The end of a brake band has to be joined to a steel lug, through which a spring pulls it along its length with up to 400 N. The band is tempered spring steel, 50 mm wide and 1 mm thick, straight over its last 60 mm, and must not be welded; the lug is mild steel 10 mm thick and stands upright on the band's centre line with a foot 40 mm long. Design the piece between them for 60 presses a year, with the load coming and going at every stroke and the brake running hot.

Heat from a weld would soften the band, so the lug is welded to a separate plate and the plate is riveted to the band.

I laser cut it from 5 mm S235, 50 mm wide like the band and 40 mm long like the lug's foot. Four 5 mm rivets share the pull: 400 N / (4 x 19.6 mm²) = 5 N/mm², so they are far from their limit even with a changing load.

The holes are 5.2 mm, in two rows 10 and 30 mm from the end and 30 mm apart across the plate. Every hole has 7.4 mm of steel to the nearest edge. The rivet heads stay more than 5 mm clear of the lug's sides, which leaves room for the fillet welds. The corners are rounded to 3 mm.

The part in build123d (millimetres):

```python
"""Band shoe. It carries the lug, and is riveted to the band, which takes no weld."""

from build123d import *

RIGHT, LEFT = SIDES = (-1, 1)
BAND_W = 50
EYE_RIVET_D = 5
RIVET_GAUGE = 30
RIVET_PLAY = 0.2
SHOE_T, SHOE_L, SHOE_RIVET_ROWS = 5, 40, (10, 30)  # measured from the band's end
CUT = Mode.SUBTRACT
ON = (Align.CENTER, Align.CENTER, Align.MIN)


def lift(z):
    return Pos(0, 0, z)


SHOE_RIVETS = [Pos(-row, s * RIVET_GAUGE / 2, SHOE_T) for row in SHOE_RIVET_ROWS for s in SIDES]


def rounded(w, h, r):
    with BuildSketch() as sketch:
        RectangleRounded(w, h, r)
    return sketch.sketch


def prism(sketch, z0, z1, at=Location(), mode=Mode.ADD):
    extrude(at * lift(z0) * sketch, amount=z1 - z0, dir=Plane(at).z_dir, mode=mode)


def disc(d, z0, z1, *places, mode=Mode.ADD):
    with Locations(*[p * lift(min(z0, z1)) for p in places or [Location()]]):
        Cylinder(d / 2, abs(z1 - z0), align=ON, mode=mode)


def drill(d, depth, *places):
    disc(d, -depth, 0, *places, mode=CUT)


with BuildPart() as part:
    prism(rounded(SHOE_L, BAND_W, 3), 0, SHOE_T, Pos(-SHOE_L / 2, 0))
    drill(EYE_RIVET_D + RIVET_PLAY, SHOE_T, *SHOE_RIVETS)

result = part.part
```
